Purpose: keep the piston of a 32 mm air cylinder from striking its cap metal to metal. There is one on each piston face, 20,000 a year.

- The piston is 31.2 mm across, in a 32 mm bore.
- A spigot stands on the piston's face: its neck is 14 mm across and 1.5 mm long, then it widens to 18 mm. The buffer must stay on without glue.
- The cap offers a flat ring from 22.1 to 31.1 mm across. At the rear end of the stroke it is 3 mm from the piston's face; at the front end a stop outside the cylinder lands first, with at least 3.5 mm left, but in a hard blow its soft bumper can give by more than 0.5 mm and let the buffer land too.
- The worst landing is about 3.5 kN, with the cushion valve left open.
- From rest against the cap, air at 0.1 MPa must start the piston. The rod is 12 mm, and the seals need about 55 N to break away.
- Dry or lightly greased air, -10 to 60 °C.

TPU takes repeated blows and stretches onto the spigot's neck, and a two-part mould makes it in one shot. The 13.6 mm hole grips the 14 mm neck. A 1.7 mm web around it is pinched 0.2 mm by the spigot's shoulder, so no glue is needed.

Outside the web stand pads, 3 mm high, from 22.5 to 30 mm across, where the cap is flat. Outside 25 mm across they are 0.3 mm lower. A hard blow squeezes the inner part by that much and lands on them all. They offer about 275 mm², so 3.5 kN presses with 13 MPa on average and, in TPU with a modulus of about 50 MPa, with about 15 MPa on the inner part.

A closed ring of pads would seal against the cap. Air would then act only inside 22.5 mm, on 284 mm² after the rod, and 0.1 MPa would give 28 N against the 55 N needed. Four vents, 2 mm wide and cut down to the web, let it in around the pads. For the full thrust it must still creep under them, which is to be tested. If level pads sealed, air would act on 416 mm² of the piston's 691 mm² and give 42 N, which misses the start at 0.1 MPa by 13 N. That is why the pads are 0.3 mm lower outside 25 mm across: only 83 mm² can seal at rest, and air gives 61 N. High pressure on the piston's far side can squeeze the pads level, but once it is vented, the seals hold them pressed with 55 N at most, which squeezes the inner part by only about 0.04 mm. The outside and the step have 1° of draft for the mould.

CAD program (build123d, mm):

```python
"""Buffer. It lies on the piston's face at z = 0, stretched onto the spigot's neck; its pads land on the cap."""

import math
from build123d import *

EDGE = 0.5
DRAFT = 1
BUFFER_D, BUFFER_L, BUFFER_PAD_D, BUFFER_WEB, BUFFER_HOLE = 30, 3, 22.5, 1.7, 13.6  # drawn free
BUFFER_LAND_D, BUFFER_STEP = 25, 0.3  # outside this the pads are lower, so that they can't seal at rest
BUFFER_VENTS, BUFFER_VENT_W = 4, 2  # they let air in around the pads at the end of the stroke
CUSHION_NECK_D = 14


def tan(degrees):
    return math.tan(math.radians(degrees))


def section(points, plane=Plane.XY):
    """Half section through (diameter, z) points, to be revolved about the plane's normal."""
    with BuildSketch(Plane(plane.origin, x_dir=plane.x_dir, z_dir=-plane.y_dir)) as half:
        with BuildLine():
            Polyline([(d / 2, z) for d, z in points], close=True)
        make_face()
    return half.sketch


low = BUFFER_L - BUFFER_STEP
lean, step_lean = 2 * low * tan(DRAFT), 2 * BUFFER_STEP * tan(DRAFT)
with BuildPart() as buffer:
    revolve(section([
        (BUFFER_HOLE, 0), (BUFFER_D, 0), (BUFFER_D - lean, low), (BUFFER_LAND_D + step_lean, low), (BUFFER_LAND_D, BUFFER_L),
        (BUFFER_PAD_D, BUFFER_L), (BUFFER_PAD_D - 2 * EDGE, BUFFER_WEB),
        (BUFFER_HOLE, BUFFER_WEB)]), Axis.Z)
    with BuildSketch(Plane.XY.offset(BUFFER_WEB)):
        with PolarLocations(BUFFER_D / 2, BUFFER_VENTS):
            Rectangle(BUFFER_D - CUSHION_NECK_D, BUFFER_VENT_W)
    extrude(amount=BUFFER_L, mode=Mode.SUBTRACT)

result = buffer.part
```
